Hospital carts of up to 454 kg ride on a stainless deck, and two strips, centred 160 mm either side of the middle, must carry and hold them. The cart's underside is flat steel, 774 mm long, and 355 mm above the floor before lifting. The deck's top is at 317 mm, and I want at least 25 mm of air when driving under. Lengthwise, x from the rear axle, the deck is flat from −437 to 953 mm, where an upright plate begins. Lower edge strips, 8 mm high, start 273 mm from the middle and should not take the load. Allow for braking at 2.4 m/s² on an 8% slope. Disinfectant daily. We use 120 strips a year.

Holding the cart is a matter of friction: braking needs 2.4/9.81 = 0.24 and the slope 0.08, so 0.32 together. Dry rubber on steel gives more than that. The wet value is to be tested. EPDM is chosen because it stands up to water and common disinfectants.

The strip is 10 mm thick. That is 2 mm above the edge strips, so it takes the load, and it leaves 28 mm under the cart. It is 90 mm wide. Two strips under 774 mm of cart share 4.45 kN over 0.139 m², or 0.03 MPa, which barely compresses them.

At 1,384 mm it covers the flat of the deck and stops 6 mm short of the upright plate, so the cart is supported over its full length even if it docks a little off its place. It is cut from sheet and needs no mould. Corners are rounded to 3 mm so that they do not lift when wiped.

The model, in CadQuery:

```python
"""Deck strip."""

import cadquery as cq

DECK_FROM = -443
DECK_TO = 956
SKIN_T = 3
STRIP_T = 10
STRIP_W = 90

x0 = DECK_FROM + 2 * SKIN_T
x1 = DECK_TO - 3 * SKIN_T

result = (
    cq.Workplane("XY")
    .center((x0 + x1) / 2, 0)
    .rect(x1 - x0, STRIP_W)
    .extrude(STRIP_T)
    .edges("|Z")
    .fillet(3)
)
```
